Argon laden with fume leaves a metal printer's chamber through its deck, and goes to a filter on the left. This part leads it from the deck to the connection in the cabinet's side.

Sizes count from the deck's underside and the axis of the hole in it.

- Top: a stainless flange under the deck has a socket of 32.2 mm, from 3 to 8 mm down. The joint must be gas-tight and conduct, so that the line can't charge.
- Side: the connection's end is 32 mm across, level, 189 mm down and 70 mm to the left. A silicone hose joins it to this part. The hose needs 18 mm of straight pipe, and 2 mm between the two ends.
- Flow: 20 m³/h, at up to 70 mbar. Fume should find no ledges to settle on.
- A barrel, 132 mm across, hangs 96 mm to the right and 14 mm toward the front, axis to axis. Its clamp ring, 141 mm square, reaches 12 mm down.
- 60 a year.

One bend leads from the deck to the side, so I bend a single tube. An elbow would add two welds inside the fume's way, each with a ledge.

The tube is 32 mm across, to fit socket and hose, with a 2 mm wall. In its 28 mm bore the gas moves at 0.00556 m³/s / 0.000616 m² = 9 m/s.

The level leg sets the bend. From the upright axis to the pipe's end there are 70 − 2 = 68 mm. A radius of 48 mm, one and a half diameters, leaves 20 mm straight, and the hose needs 18. A radius over 50 mm would put the hose on the curve.

The upright leg passes the barrel with 97 − 66 − 16 = 15 mm to spare, and the clamp ring with 96 − 70.5 − 16 = 9.5 mm. Its top enters the socket by 5 mm and is welded there, which seals the joint and earths the pipe to the flange. Stainless steel suits that weld, and is passivated after it.

CAD program (build123d, mm):

```python
"""Outlet pipe.

x runs right from the cabinet's left wall, y back from its front wall, z up from the floor.
The deck's underside is z = 525; the axis of its hole is x = 92, y = 172.
"""

from build123d import *

X, Y, Z = Vector(1, 0, 0), Vector(0, 1, 0), Vector(0, 0, 1)
ADD, CUT = Mode.ADD, Mode.SUBTRACT
DECK_Z = (525, 545)
PIPE, PIPE_WALL, PIPE_BEND = 32, 2, 48
STUB_Y = (58, 172)
STUB_Z = 336
SLEEVE_X = 23
OUTLET_AT = (92, STUB_Y[1], DECK_Z[0])
PIPE_END_X = SLEEVE_X + 1
OUTLET_WAY = [(*OUTLET_AT[:2], DECK_Z[0] - 3), (*OUTLET_AT[:2], STUB_Z), (PIPE_END_X, STUB_Y[1], STUB_Z)]
FLOW_SEAT = 12


def pose(at=(0, 0, 0), z=Z, x=None):
    """A place whose z axis points along z."""
    return Location(Plane(origin=at, z_dir=z, x_dir=x if x is not None else Y if abs(z.X) > 0.9 else X))


def boss(d, points, way, length, mode=ADD):
    with Locations(*[pose(p, way) for p in points]):
        Cylinder(d / 2, length, align=(Align.CENTER, Align.CENTER, Align.MIN), mode=mode)


def holes(d, points, way, depth):
    boss(d, points, way, depth, CUT)


def bent_pipe(*corners, port=None):
    with BuildPart() as part:
        with BuildLine() as path:
            FilletPolyline(*corners, radius=PIPE_BEND)
        with BuildSketch(Plane(origin=corners[0], z_dir=Vector(corners[1]) - Vector(corners[0]))):
            Circle(PIPE / 2)
            Circle(PIPE / 2 - PIPE_WALL, mode=CUT)
        sweep(path=path.wire())
        if port:
            holes(FLOW_SEAT, [port], -X, PIPE / 2)
    return part.part


result = bent_pipe(*OUTLET_WAY)
```
